A fitter reaches the suspension of a towing AGV through an opening in its 3 mm deck, and this cover closes it. The opening is 160 × 410 mm with 5 mm corner radii. Under its long edges run ledges whose inner edges are 74 mm from the centre line, with their tops level with the deck's underside. Small ears on them have M4 threads 71 mm either side of the centre line, one at mid-length and one 178 mm before and behind it. Carts pass close above, so nothing may stand proud of the deck. It carries no load in use, but a hand leaning on it with 200 N shouldn't make it sag visibly. Yearly need: 300.

Flush top and bottom means the same thickness as the deck, so the cover is 3 mm S235, laser-cut flat and powder-coated. Leaned on in the middle, a 150 mm wide strip across the 148 mm between the ledges sags about 0.2 mm under 200 N, so it needs no stiffening folds.

It measures 158 × 408 mm. The 1 mm gap all round takes up paint and cutting tolerance, and still leaves 5 mm resting on each ledge. The corners have a 4 mm radius, to follow the opening's 5.

Six countersunk holes, 9 mm across at the top, bring the M4 heads level with the surface. The sink is 2.1 mm deep and leaves 0.9 mm of straight hole below.

The model, in CadQuery:

```python
"""Hatch."""

import cadquery as cq

WALL = 3
HATCH = (160, 410)
HATCH_GAP = 1
HATCH_SCREW_X, HATCH_PITCH = 71, 178
SINK_HOLE, SINK_D = 4.8, 9  # for ISO 10642 M4


def both(points):
    return [(s * x, y) for s in (-1, 1) for x, y in points]


HATCH_SCREWS = both([(HATCH_SCREW_X, k * HATCH_PITCH) for k in (-1, 0, 1)])

hatch = (
    cq.Workplane("XY")
    .rect(HATCH[0] - 2 * HATCH_GAP, HATCH[1] - 2 * HATCH_GAP)
    .extrude(-WALL)
    .edges("|Z")
    .fillet(4)
    .faces(">Z")
    .workplane(origin=(0, 0, 0))
    .pushPoints(HATCH_SCREWS)
    .cskHole(SINK_HOLE, SINK_D, 90)
)

result = hatch
```
